A small battery keeps a robot's position sensors alive. It must come out from outside without opening the connector panel. The battery hangs on the inside of this lid and leaves through the panel with it.

Take the middle of the panel's 60 × 60 mm window as datum. The panel is 6 mm steel with M4 threads at (±39.5, ±39.5). Two sockets leave 99 mm of free width, centred on the window. The battery's holder clip has a flat foot, 58 × 20 mm, with two screw holes 46 mm apart for M4. A foam frame, 8 mm wide and 5 mm thick, runs round the window and seals best when squeezed by 30%. Dust and splashes reach the outside. The pack weighs 50 g. We need 1,500 lids a year.

The seal sets the underside. A rebate 3.5 mm deep squeezes the 5 mm foam by exactly 30% when the lid's rim lies metal to metal on the panel, however hard the screws are tightened. It is 77 mm square, so the foam frame has 0.5 mm of room on each side. Its rounded corners leave about 3 mm of metal beside the screw holes.

The battery clip needs two M4 threads that do not pierce the lid, or they would leak. Rebate, thread and drill point take about 12 mm, so the lid is 15 mm thick.

It is 88 mm square, which leaves 5.5 mm to the socket on each side. Four 4.5 mm holes pass the screws.

I mill it from 6061-T6 flat bar. Sheet would be too thin for the blind threads, and a casting tool is hard to justify for a block this simple at 1,500 a year.

The part in build123d (millimetres):

```python
"""Pack lid."""

import math
from collections import namedtuple
from build123d import *

X_OF = {"+X": (0, 1, 0), "-X": (0, -1, 0), "+Y": (1, 0, 0), "-Y": (1, 0, 0), "+Z": (1, 0, 0), "-Z": (1, 0, 0)}


def facing(way, x=0, y=0, z=0):
    """A work plane through x, y, z that looks the given way."""
    return Plane((x, y, z), X_OF[way], tuple(int(way[0] + "1") * (axis == way[1]) for axis in "XYZ"))


def grid(xs, ys):
    return tuple((x, y) for x in xs for y in ys)


def grown(size, by):
    length, width, r = size
    return length + 2 * by, width + 2 * by, r + by


Holes = namedtuple("Holes", "plane points d depth kind through sink", defaults=("plain", True, None))  # kind: plain, tapped, reamed; sink: counterbore d, depth
Seat = namedtuple("Seat", "plane d high open", defaults=(0,))  # a machined round floor, cleared to high above it; open: the hole already there
Flat = namedtuple("Flat", "plane length width high")  # a machined oblong face
PITCH = {3: 0.5, 4: 0.7, 5: 0.8, 6: 1, 8: 1.25, 10: 1.5, 12: 1.75, 16: 2}
TAP_DRILL = {3: 2.5, 4: 3.3, 5: 4.2, 6: 5, 8: 6.8, 10: 8.5, 12: 10.2, 16: 14}
CLEAR = {3: 3.4, 4: 4.5, 5: 5.5, 6: 6.6, 8: 9, 10: 11, 12: 13.5, 16: 17.5}
GASKET_W = 8
REBATE = 3.5
PACK_LID, PACK_LID_H, PACK_WINDOW, PACK_LID_SCREWS = (88, 88, 4), 15, (60, 60, 5), grid((-39.5, 39.5), (-39.5, 39.5))
BATTERY_SCREWS = grid((-23, 23), (0,))
PACK_LID_CUTS = {"rebate": Flat(facing("-Z", z=REBATE), *grown(PACK_WINDOW, GASKET_W + 0.5)[:2], REBATE),
                 "clip screws": Holes(facing("-Z", z=REBATE), BATTERY_SCREWS, 4, 6, "tapped", False),
                 "lid screws": Holes(facing("+Z", z=PACK_LID_H), PACK_LID_SCREWS, CLEAR[4], PACK_LID_H)}


def oblong(plane, length, width, r, at=(0, 0)):
    with BuildSketch(plane) as sketch, Locations(at):
        RectangleRounded(length, width, r)
    return sketch.sketch


def disc(plane, d, at=(0, 0)):
    with BuildSketch(plane) as sketch, Locations(at):
        Circle(d / 2)
    return sketch.sketch


def outline(plane, corners, r=0):
    """A polygon of corners (x, y) or (x, y, radius); r rounds those that name no radius."""
    if sum(a[0] * b[1] - a[1] * b[0] for a, b in zip(corners, [*corners[1:], corners[0]])) < 0:
        corners = corners[::-1]
    with BuildSketch(plane) as sketch:
        Polygon(*(c[:2] for c in corners), align=None)
        for c in corners:
            if radius := (c[2] if len(c) > 2 else r):
                fillet(sketch.vertices().sort_by_distance((*c[:2], 0))[0], radius)
    return sketch.sketch


def spun(plane, corners):
    """A body of revolution about the plane's normal, from corners (r, z) or (r, z, radius)."""
    with BuildPart() as part:
        revolve(outline(Plane(plane.origin, plane.x_dir, -plane.y_dir), corners), Axis(plane.origin, plane.z_dir))
    return part.part


def drill_depth(holes):
    """How deep the drill's full diameter goes."""
    return holes.depth + (0 if holes.through or holes.kind == "plain" else 3 * PITCH[holes.d] if holes.kind == "tapped" else 1)


def drill_size(holes):
    return TAP_DRILL[holes.d] if holes.kind == "tapped" else holes.d - 0.3 * (holes.kind == "reamed")


def hole_form(holes):
    """The room of one hole below its plane: counterbore, thread or bore, and the drill's point."""
    r, core, deep = holes.d / 2, drill_size(holes) / 2, drill_depth(holes)
    mouth = [(0, 8), (holes.sink[0] / 2, 8), (holes.sink[0] / 2, -holes.sink[1]), (r, -holes.sink[1])] if holes.sink else [(0, 0.5), (r, 0.5)]
    if holes.through:
        return spun(Plane.XY, mouth + [(r, -deep - 0.5), (0, -deep - 0.5)])
    pilot = [(core, -holes.depth), (core, -deep)] if core < r else []
    return spun(Plane.XY, mouth + [(r, -holes.depth), *pilot, (0, -deep - core * math.tan(math.radians(31 if holes.kind == "plain" else 20)))])


def machine(cuts):
    """Cuts faces, seats and holes into the part that is being built."""
    for cut in cuts.values():
        if isinstance(cut, Flat):
            extrude(oblong(cut.plane, cut.length, cut.width, 10), cut.high, mode=Mode.SUBTRACT)
        elif isinstance(cut, Seat):
            extrude(disc(cut.plane, cut.d), cut.high, mode=Mode.SUBTRACT)
        else:
            form = hole_form(cut)
            with Locations(cut.plane), Locations(*cut.points):
                add(form, clean=False, mode=Mode.SUBTRACT)


with BuildPart() as part:
    extrude(oblong(Plane.XY, *PACK_LID), PACK_LID_H)
    machine(PACK_LID_CUTS)

result = part.part
```
